Design the cover that closes a servo motor's tachometer room and carries the encoder behind it. Distances run back from its front rim; seen from the front, 90° is the top and 180° the left.
- Front: fits a 117.9 mm spigot, 6 long, with an O-ring. Four M4 x 40 screws from behind on a 104 mm circle at 45° to the top; they pass inside the O-ring.
- Inside: plugs and leads reach back to 19 mm, within 46 mm of the axis.
- Rear, at 79: encoder ring, 90 mm across, with a 57.9 mm spigot, 6 long, that carries an O-ring; four M4 on a 76 mm circle at 45°.
- A 20 mm coupling runs on the axis. Its clamp screw, at 56 and 7.3 mm off the axis, must be reached with a key from about 165°; an M16 x 1.5 plug, 7 long, with a 19.5 mm sealing ring shuts that opening.
- Stay within 140 mm diameter.
- IP65; 3,000 a year.

Wide at the front for the plugs and narrow behind for the coupling, the cover is a cup with a neck. I cast it in A356 in a gravity die, rear end up, and turn only the two fits.

The cup is 123 mm across with a 4.2 mm wall; the 118 mm recess leaves a 2.5 mm rim over the O-ring. The neck tapers from 90.6 to 88.4 mm. Twelve ribs brace it on the cup's shoulder, and the M4 screws stand between them.

Because these screws pass inside the O-ring, each hole has a 9 mm spot face for a sealing washer. The neck ends in a 13 mm thick flange, bored to 58 mm and tapped 8.5 mm deep for the ring.

At 165° a flat pad inside the neck gives the M16 plug 6 mm of thread, where the wall alone would leave 3 mm under its seat. Two notches in the rear face let a lever free the ring.

CAD program (CadQuery, mm):

```python
"""Feedback cover, built about Z: front rim at z = 0, rear toward -Z, top toward +Y."""

import math
import cadquery as cq

STOCK = 1.5  # on machined faces of castings
DRAFT, CORE_DRAFT = 1, 2
CLEARANCE_HOLE = {3: 3.4, 4: 4.5, 6: 6.6}
TAP_DRILL = {2.5: 2.05, 3: 2.5, 4: 3.3, 5: 4.2, 6: 5.0, 8: 6.8, 16: 14.5}
DRILL_POINT = 140
CORNERS = (45, 135, 225, 315)
COVER_SPIGOT_D, COVER_SPIGOT_L = 118, 6
COVER_SCREW_CIRCLE = 104
COVER_BOSS_D = 10
COVER_D, COVER_BACK_D, COVER_L, COVER_WALL = 123, 120.6, 37, 5
ADAPTER_ROOT_D, ADAPTER_D, ADAPTER_END = 90.6, 88.4, 79
COVER_BAND_L, ADAPTER_BAND_L, BAND_STEP = 5, 3, 0.4
RING_NOTCH_ANGLES, RING_NOTCH_W, RING_NOTCH_L, RING_NOTCH_R = (102, 282), 4, 2.5, 40.5  # to lever the ring off
ADAPTER_RIBS, ADAPTER_RIB_T, ADAPTER_RIB_D = 12, 3.4, 106
ADAPTER_FLANGE_T = 13
RING_SPIGOT_D = 58
RING_TAP = (4, 8.5, 10.5)
PLUG_ANGLE = 165
PLUG_Z = -56
PLUG_SEAT_R = 42.2
PLUG_SEAT_D = 20
PLUG_THREAD = 16
PLUG_PAD_R = 35
PLUG_PAD_W = 24
SPOT_FACE_D = 9
SPOT_FACE_DEPTH = 1
RING_SCREW_CIRCLE = 76


def polar(radius, angle):
    return radius * math.cos(math.radians(angle)), radius * math.sin(math.radians(angle))


def around(tool, count, start=0):
    """Copies of a piece, evenly turned about Z."""
    return cq.Workplane("XY").polarArray(0, start, 360, count).eachpoint(lambda loc: tool.val().moved(loc))


def lean(depth, angle=DRAFT):
    return depth * math.tan(math.radians(angle))


def outline(points):
    """A closed sketch through corners (x, y); a third number rounds that corner."""
    sketch = cq.Sketch().polygon([point[:2] for point in [*points, points[0]]])
    for x, y, radius in [point for point in points if len(point) > 2]:
        sketch = sketch.vertices(cq.selectors.NearestToPointSelector((x, y, 0))).fillet(radius).reset()
    return sketch


def half_section(points):
    """Corners (radius, z) of a round piece, revolved about Z."""
    return cq.Workplane("XZ").placeSketch(outline(points)).revolve(360, (0, 0, 0), (0, 1, 0))


def radial(angle, radius, z):
    """The plane that looks outward at this place on a round piece; its x runs along the axis."""
    return cq.Plane(origin=(*polar(radius, angle), z), xDir=(0, 0, 1), normal=(*polar(1, angle), 0))


def point_length(diameter):
    return diameter / 2 / math.tan(math.radians(DRILL_POINT / 2))


def drilled(diameter, depth):
    """What a drill takes away below z = 0."""
    return half_section([(0, 0), (diameter / 2, 0), (diameter / 2, -depth), (0, -depth - point_length(diameter))])


def tapped(thread, depth, drill_depth):
    """A blind tapped hole below z = 0, with the thread at its major diameter."""
    return drilled(TAP_DRILL[thread], drill_depth).union(cq.Workplane("XY").circle(thread / 2).extrude(-depth))


def boss_root(edge):
    """Where the flanks of the screw bosses meet the wall."""
    center = edge.Center()
    return (
        edge.BoundingBox().zlen > 15
        and math.hypot(center.x, center.y) > COVER_SCREW_CIRCLE / 2 + 2
        and abs(center.y) > 1  # not the seam of the wall
    )


COVER_WAIST = -ADAPTER_END + ADAPTER_FLANGE_T
COVER_RECESS = [(COVER_SPIGOT_D / 2 + 0.4, 0), (COVER_SPIGOT_D / 2, -1), (COVER_SPIGOT_D / 2, -COVER_SPIGOT_L - 0.2), (44, -COVER_SPIGOT_L - 0.2)]
ADAPTER_BORE = [(RING_SPIGOT_D / 2 + 0.4, -ADAPTER_END), (RING_SPIGOT_D / 2, -ADAPTER_END + 1), (RING_SPIGOT_D / 2, COVER_WAIST + 1)]
PLUG_PLANE = radial(PLUG_ANGLE, PLUG_SEAT_R, PLUG_Z)


def end_band(diameter, end, length):
    """The step down to the band at the end of a drafted wall."""
    radius = diameter / 2 + lean(length)
    return [(radius + BAND_STEP, end + length + BAND_STEP), (radius, end + length)]


def cover_casting():
    end_z, inside_z, hole_r = -ADAPTER_END - STOCK, COVER_WALL - COVER_L, RING_SPIGOT_D / 2 - STOCK

    room = half_section([
        (0, STOCK), (COVER_D / 2 - 4.2, STOCK), (COVER_BACK_D / 2 - 4.2, inside_z, 3), (ADAPTER_ROOT_D / 2 - 5.3, inside_z, 3),
        (ADAPTER_D / 2 - 5.4, COVER_WAIST, 3), (hole_r - 0.5, COVER_WAIST), (hole_r, end_z), (0, end_z)])
    boss_top = -COVER_SPIGOT_L + STOCK
    boss_l = boss_top - inside_z + 0.5
    spread = 2 * lean(boss_l, CORE_DRAFT)
    boss = (
        cq.Workplane("XY", origin=(COVER_SCREW_CIRCLE / 2 + 3, 0, boss_top))
        .slot2D(COVER_BOSS_D + 6, COVER_BOSS_D)
        .workplane(offset=-boss_l)
        .slot2D(COVER_BOSS_D + 6 + spread, COVER_BOSS_D + spread)
        .loft(ruled=True)
    )
    room = room.cut(around(boss, len(CORNERS), CORNERS[0]))
    room = room.edges().filter(boss_root).fillet(2)
    pad = (  # pad for the plug's thread
        cq.Workplane("XY", origin=(PLUG_PAD_R + 5, 0, COVER_WAIST - 0.5))
        .rect(10, PLUG_PAD_W + 12)
        .extrude(PLUG_Z + PLUG_PAD_W / 2 - COVER_WAIST, taper=CORE_DRAFT)
        .rotate((0, 0, 0), (0, 0, 1), PLUG_ANGLE)
    )
    room = room.cut(pad)

    root, tip = (ADAPTER_RIB_D / 2, -COVER_L + 1, ADAPTER_RIB_T), (ADAPTER_D / 2 + 0.3, ADAPTER_BAND_L + 1 - ADAPTER_END, ADAPTER_RIB_T - 1.6)
    sections = []
    for top, z, thickness in (root, tip):
        foot = ADAPTER_D / 2 - 3
        section = outline([(foot, -thickness / 2), (top, -thickness / 2, 0.8), (top, thickness / 2, 0.8), (foot, thickness / 2)])
        sections.append(section.moved(cq.Location(cq.Vector(0, 0, z))))
    rib = cq.Workplane("XY").placeSketch(*sections).loft()

    casting = half_section([
        (0, STOCK), (COVER_D / 2, STOCK), *end_band(COVER_BACK_D, -COVER_L, COVER_BAND_L), (COVER_BACK_D / 2, -COVER_L, 2),
        (ADAPTER_ROOT_D / 2, -COVER_L, 1.5), *end_band(ADAPTER_D, end_z, ADAPTER_BAND_L + STOCK), (ADAPTER_D / 2, end_z), (0, end_z)])
    return casting.union(around(rib, ADAPTER_RIBS)).cut(room)


cover = cover_casting()
for contour in (
    [(70, 0), *COVER_RECESS, (44, 5), (70, 5)],
    [(50, -ADAPTER_END), *ADAPTER_BORE, (0, COVER_WAIST + 1), (0, -90), (50, -90)],
):
    cover = cover.cut(half_section(contour))

back = cq.Plane(origin=(0, 0, -COVER_L), xDir=(1, 0, 0), normal=(0, 0, -1))
cover = (
    cover.copyWorkplane(cq.Workplane(back))
    .polarArray(COVER_SCREW_CIRCLE / 2, CORNERS[0], 360, len(CORNERS))
    .cboreHole(CLEARANCE_HOLE[4], SPOT_FACE_D, SPOT_FACE_DEPTH)
)

ring_tap = tapped(*RING_TAP).rotate((0, 0, 0), (1, 0, 0), 180).translate((RING_SCREW_CIRCLE / 2, 0, -ADAPTER_END))
cover = cover.cut(around(ring_tap, len(CORNERS), CORNERS[0]))

notches = (
    cq.Workplane("XY", origin=(0, 0, -ADAPTER_END))
    .polarArray(RING_NOTCH_R + 5, RING_NOTCH_ANGLES[0], 360, len(RING_NOTCH_ANGLES))
    .slot2D(10, RING_NOTCH_W)
    .extrude(RING_NOTCH_L)
)
cover = cover.cut(notches)

cover = cover.cut(cq.Workplane(PLUG_PLANE).circle(PLUG_SEAT_D / 2).extrude(12))
cover = cover.cut(cq.Workplane(PLUG_PLANE).circle(PLUG_THREAD / 2).extrude(-9))

result = cover
```
